A single-use plate holds 96 samples of 10 to 100 µL in a thermal cycler and parts by hand, at under 10 N, into twelve strips of eight with row H marked on each; held level by one end strip when empty, it must keep no bend. Taking the block's top face as datum, the wells stand on a 9 mm grid in pockets of 17° included angle, 5.6 mm across at that face and 12 mm deep, with at most 6 mm of plate above it, and close with film or with hollow cap plugs 5.6 mm in diameter and 2.5 mm deep, pressed in at up to 40 N each. One million a year are needed, at 10 g or less, clear, with 0.2 mL to the brim and heat crossing the wall within 1 s, for use from -20 to 105 °C and one autoclave cycle at 121 °C.

Thin closed wells at a million a year call for injection moulding, and medical polypropylene bears the autoclave. Having no deck keeps the plate to 8 g.

The cones copy the pocket's 17° and end in a 2.5 mm ball that clears the floor by nearly 0.5 mm. Their 0.25 to 0.28 mm walls pass heat in an estimated 0.8 s or less. A 6.6 mm mouth leads each plug into a 5.5 mm bore, and flat rim tops in one plane take film.

Bridges with a 0.55 mm waist join the strips. Each parts at 0.24 mm² x 32 MPa = 7.6 N, while eight together yield at 4.2 N mm, above the 3.6 of an empty plate held by one end. Within a strip, paired bowed links have 4.5 times a bridge's section and flex, so the bridges part in turn. Each strip has a finger tab at both ends, ribbed at row H. The outside is widest at one parting plane, avoiding slides.

The part in build123d (millimetres):

```python
"""Plate. Twelve strips side by side, bridged at every rim. Z = 0 is at the tips, 11.5 below the block's top face."""

from math import cos, pi, radians, sin, tan
from build123d import *

PITCH = 9
STRIPS = 12
WELLS = 8  # in a strip
HEIGHT = 15.5
PART_Z = 14.8  # parting plane: rims, links, bridges and tabs are widest here
CONE_ANGLE = 17  # included
TIP_D = 2.5
CONE_H = 12
SHOULDER = 0.5  # height of the step from cone to neck
WALL = 0.25  # at the tip, a little thicker toward the neck
NECK_D = 6.2
BORE_D = 5.5  # under the lead-in
MOUTH_D = 6.6
LEAD_IN = 1.1
PLUG = 2.5  # depth of a cap's plug, where the bore ends
RIM_D = 7.9
RIM_H = 1.3
RIM_EDGE = 0.15
RIM_DRAFT = 5
FLARE = 0.8  # height over which the neck widens into the rim
DRAFT = 2
FINE_DRAFT = 0.5  # polished steel: bores and necks
LINK_D = 6.1  # of their centre line
LINK_W = 0.7
LINK_H = 1
LINK_SIDES = 20  # the oval as a polygon
TAB_W = 5
TAB_T = 1
TAB_Z = 15  # top face
TAB_REACH = 8  # from the end well's axis
TAB_R = 0.5
RIB_L = 3.6
RIB_W = 0.6
RIB_H = 0.2
RIB_INSET = 1
BRIDGE_L = 1.4
BRIDGE_ROOT = 1.3
BRIDGE_WAIST = 0.55  # just enough to carry the plate
SLOPE = tan(radians(CONE_ANGLE / 2))
FINE_SLOPE = tan(radians(FINE_DRAFT))
END_Y = (WELLS - 1) * PITCH / 2
TAB_Y = END_Y + TAB_REACH
PARTING = Plane.XY.offset(PART_Z)


def tip_arc(radius):
    """Half the section of the ball tip, from the axis up to where the cone leaves it."""
    return EllipticalCenterArc((0, TIP_D / 2), radius, radius, start_angle=-90, arc_size=90 - CONE_ANGLE / 2)


def make_tube():
    """One tube with its rim, solid, standing on its tip."""
    tip, lean, rim_z = TIP_D / 2, tan(radians(RIM_DRAFT)), HEIGHT - RIM_H
    cone = (tip / cos(radians(CONE_ANGLE / 2)) + (CONE_H - tip) * SLOPE, CONE_H)
    neck = (NECK_D / 2 - (rim_z - FLARE - CONE_H - SHOULDER) * FINE_SLOPE, CONE_H + SHOULDER)
    under = (RIM_D / 2 - (PART_Z - rim_z) * lean, rim_z)
    top = (RIM_D / 2 - (HEIGHT - PART_Z) * lean, HEIGHT)
    with BuildPart() as tube:
        with BuildSketch(Plane.XZ) as section:
            with BuildLine():
                ball = tip_arc(tip)
                Polyline(ball @ 1, cone, neck, (NECK_D / 2, rim_z - FLARE), under, (RIM_D / 2, PART_Z), top,
                         (0, HEIGHT), ball @ 0)
            make_face()
            chamfer(section.vertices().sort_by_distance(top)[0], RIM_EDGE)
        revolve(axis=Axis.Z)
    return tube.part


def make_well():
    """The room inside a tube: the thin-walled cone, the sealing bore and its lead-in."""
    with BuildPart() as well:
        with BuildSketch(Plane.XZ):
            with BuildLine():
                ball = tip_arc(TIP_D / 2 - WALL)
                Polyline(ball @ 1, (BORE_D / 2 - (PLUG - LEAD_IN) * FINE_SLOPE, HEIGHT - PLUG),
                         (BORE_D / 2, HEIGHT - LEAD_IN), (MOUTH_D / 2, HEIGHT), (0, HEIGHT), ball @ 0)
            make_face()
        revolve(axis=Axis.Z)
    return well.part


def make_link():
    """A ring whose two sides are the bars between two tubes; the rest lies inside the tubes."""
    turns = [2 * pi * k / LINK_SIDES for k in range(LINK_SIDES)]
    with BuildPart() as link:
        with BuildSketch(Plane.YZ), Locations((LINK_D / 2, PART_Z)):
            Polygon(*[(LINK_W / 2 * cos(a), LINK_H / 2 * sin(a)) for a in turns], align=None)
        revolve(axis=Axis.Z)
    return link.part


def make_strip():
    """Eight tubes along Y, with their links and two tabs."""
    tube, well, link = make_tube(), make_well(), make_link()
    with BuildPart() as strip:
        with BuildSketch(PARTING) as tabs:
            with GridLocations(0, END_Y + TAB_Y, 1, 2):
                RectangleRounded(TAB_W, TAB_REACH, TAB_R)
        extrude(amount=TAB_Z - PART_Z, taper=DRAFT)
        extrude(tabs.sketch, amount=TAB_Z - TAB_T - PART_Z, taper=DRAFT)
        with BuildSketch(Plane.XY.offset(TAB_Z)):
            with Locations((0, RIB_INSET - TAB_Y)):
                SlotOverall(RIB_L, RIB_W)
        extrude(amount=RIB_H, taper=DRAFT)
        with GridLocations(0, PITCH, 1, WELLS - 1):
            add(link)
        with GridLocations(0, PITCH, 1, WELLS):
            add(tube)
            add(well, mode=Mode.SUBTRACT)
    return strip.part


def make_bridge():
    """One tear bridge along X; its ends lie inside the rims."""
    end = BRIDGE_L / 2
    with BuildPart() as bridge:
        with BuildSketch(PARTING):
            Polygon((-end, 0), (end, 0), (end, BRIDGE_ROOT / 2), (0, BRIDGE_WAIST / 2), (-end, BRIDGE_ROOT / 2),
                    align=None)
        revolve(axis=Axis((0, 0, PART_Z), (1, 0, 0)))
    return bridge.part


strip, bridge = make_strip(), make_bridge()
with BuildPart() as plate:
    with GridLocations(PITCH, 0, STRIPS, 1):
        add(strip)
    with GridLocations(PITCH, PITCH, STRIPS - 1, WELLS):
        add(bridge)

result = plate.part
```
